- Holds the bristles of a side brush that sweeps dirt from a robot's edge toward its middle.
- Datum: the vertical motor shaft's axis, and the motor bracket's underside, 36 mm above the floor.
- Shaft: 6 mm with a 0.5 mm flat; it ends 17 mm below the datum. A felt washer fills the first 3 mm.
- Bristles: bought double tufts, 80 mm long, with 4 mm roots. They must reach a radius of 84 mm and press on the floor all the way round.
- Torque: 0.6 N m, 1.5 at stall; 150 rpm.
- The robot crosses 10 mm door strips.
- Wet dirt and hair. A worn brush is replaced complete.
- 2,000 a year, plus spares.

Ten sloping holes settle the process. In a moulding each would need its own slide; here a turned disc is indexed and drilled. Aluminium also holds the thread of the M3 set screw that bears on the shaft's flat, and black anodising protects it from wet dirt.

The disc is 40 mm across and 18 mm thick. It starts under the felt washer and ends 15 mm above the floor, clear of a 10 mm strip.

The tuft holes are 4.1 mm wide and slope down 23°. Left straight, a tuft would end about 6 mm below the floor, so it always bends and presses. Ten holes leave 2 · 10.1 · sin 18° − 4.1 = 2.1 mm between neighbours at their inner ends. Each hole runs 1 mm deeper than the tuft, as a sump for epoxy. The set screw enters midway between two tufts, and the edges are chamfered by 2 mm.

The part in OpenSCAD (millimetres):

```openscad
// Brush hub.

$fn = 96;

TUFTS = 10;
TUFT_ROOT = [11, -11];
TUFT_DROOP = 23;

BRUSH_HUB = [[3.02, -3], [18, -3], [20, -5], [20, -19], [18, -21], [3.02, -21]];
TUFT_HOLE = 4.1;
TUFT_SUMP = 1;  // the sump under each tuft takes the epoxy

module tuft_holes() {
    for (k = [0 : TUFTS - 1])
        rotate([0, 0, (k + 0.5) * 360 / TUFTS])
            translate([TUFT_ROOT[0], 0, TUFT_ROOT[1]])
                rotate([0, 90 + TUFT_DROOP, 0])
                    translate([0, 0, -TUFT_SUMP])
                        cylinder(d = TUFT_HOLE, h = 12 + TUFT_SUMP);
}

module brush_set() {
    translate([0, 0, -7])
        rotate([0, 90, 0])
            cylinder(d = 3, h = 22);
}

module brush_hub() {
    difference() {
        rotate_extrude() polygon(BRUSH_HUB);
        tuft_holes();
        brush_set();
    }
}

brush_hub();
```
